- Joins the two pedal cranks of a therapy trainer and takes the drive from a belt pulley.
- Datum: a point on the axis, z along it.
- Bearings, 17 mm bore, 10 mm wide: z -40 to -30 and 14 to 24.
- Pulley: 16 mm bore, 5 × 5 × 16 key; its web stops at z = 29 and its boss ends at 47.
- Crank arms: 16 mm bore, z 62 to 77 at both ends, half a turn apart. Each is held by a 9.5 mm cotter with a 4° wedge, crossing at z = ±69.5 with its axis 8.5 mm from the shaft's. Arms must come off by hand once the cotter is out.
- Load: 300 N across the shaft at z = 166 or -166; 15 N m torque. Runs both ways up to 100 rpm.
- 150 a year.

The shaft is turned from C45 bar, 154 mm long, with ground bearing seats. A 22 mm collar from z = -30 to 14 spaces the bearings. The near 17 mm seat runs on to z = 29, where its shoulder stops the pulley.

Outside the bearings the diameter is 15.97 mm, so arms and pulley slide on by hand. Each end has a notch for its cotter, 9.7 mm wide, with a floor 4.86 mm from the axis. Its walls also set the arm along the shaft. The two notches face opposite ways, which puts the cranks half a turn apart.

The keyseat is 3 mm deep and starts at z = 31. There the push bends the shaft with 300 × 135 = 40.5 N m on about 320 mm³: 127 MPa. That is low for C45 at rest; fatigue at the keyseat has to be tested. The finish is blackening, which hardly changes the fits.

The model, in build123d:

```python
"""Crankshaft. The notches for the two cotters face opposite ways."""

import math
from build123d import *

SIDES = (-1, 1)
LEAD_IN = 0.5


def cos(angle):
    return math.cos(math.radians(angle))


def tan(angle):
    return math.tan(math.radians(angle))


CRANK_BELT_Z = 23
CRANK_RIBS = 8
BEARINGS = {6003: (17, 35, 10), 6001: (12, 28, 8), 6000: (10, 26, 8), 3201: (12, 32, 15.9)}
CRANK_HUB = dict(bearing=6003, body=43, flange=70, pcd=57, screw=6, turn=0, seats=(-40, 14))
CRANK_PULLEY = dict(d=90, ribs=CRANK_RIBS, width=22, recess=72, web=5, boss=32, boss_l=13, bore=16, key=5, screw=5)
KEYWAY = {5: (3, 2.3), 3: (1.8, 1.4)}  # DIN 6885: depth in the shaft and in the hub
KEYSEAT_L = 16.2
CRANK_KEY_Z = 39
CRANK_COLLAR = 22
SHAFT_PLAY = 0.03
CRANK_IN = 62
CRANK_T = 15
COTTER_D = 9.5
COTTER_THREAD = 6
WEDGE = 4
COTTER_X = 8.5
COTTER_PAST = 9
COTTER_FLAT = (COTTER_X - COTTER_THREAD / 2 - COTTER_PAST * tan(WEDGE)) * cos(WEDGE)  # the floor of the shaft's notch
COTTER_PLAY, COTTER_NOTCH_R = 0.2, 1  # in the notch, whose walls set the arm along the shaft


def rounded(corners):
    """A face through (x, y) or (x, y, radius) corners."""
    with BuildSketch() as face:
        Polygon(*[c[:2] for c in corners], align=None)
        for x, y, radius in (c for c in corners if len(c) == 3):
            fillet(face.vertices().sort_by_distance((x, y, 0))[0], radius)
    return face.sketch


def half_section(profile):
    """The face that is turned about z, from (radius, z) corners."""
    return Plane.XZ * rounded(profile)


def steps(*lands):
    """The half section of a shaft from (diameter, from z, to z) lands, with a lead-in at each step."""
    profile = [(0, lands[0][1])]
    for k, (d, start, end) in enumerate(lands):
        before, after = (lands[j][0] if 0 <= j < len(lands) else 0 for j in (k - 1, k + 1))
        rise, fall = (min(LEAD_IN, max(d - other, 0) / 5) for other in (before, after))
        profile += [(d / 2 - rise, start), (d / 2, start + rise)] if rise else [(d / 2, start)]
        profile += [(d / 2, end - fall), (d / 2 - fall, end)] if fall else [(d / 2, end)]
    return profile + [(0, lands[-1][2])]


def web_z(pulley, belt_z):
    """Where a pulley's web meets its shaft's shoulder."""
    return belt_z + math.copysign(1, belt_z) * (pulley["width"] / 2 - pulley["web"])


def keyseat(key, d, z):
    """DIN 6885, on the +x side of a shaft."""
    with BuildSketch(Plane.YZ.offset(d / 2 - KEYWAY[key][0])) as seat:
        with Locations((0, z)):
            SlotOverall(KEYSEAT_L, key, rotation=90)
    extrude(seat.sketch, d, mode=Mode.SUBTRACT)


journal, _, width = BEARINGS[6003]
(far, near), d, end = CRANK_HUB["seats"], CRANK_PULLEY["bore"] - SHAFT_PLAY, CRANK_IN + CRANK_T
shoulder = web_z(CRANK_PULLEY, CRANK_BELT_Z)
with BuildPart() as shaft:
    revolve(half_section(steps((d, -end, far - 1), (journal, far - 1, far + width), (CRANK_COLLAR, far + width, near), (journal, near, shoulder), (d, shoulder, end))), Axis.Z)
    with BuildSketch(Plane.XZ):
        with Locations(*[(side * (COTTER_FLAT + d / 2), side * (end - CRANK_T / 2)) for side in SIDES]):
            RectangleRounded(d, COTTER_D + COTTER_PLAY, COTTER_NOTCH_R)
    extrude(amount=d, both=True, mode=Mode.SUBTRACT)
    keyseat(CRANK_PULLEY["key"], CRANK_PULLEY["bore"], CRANK_KEY_Z)

result = shaft.part
```
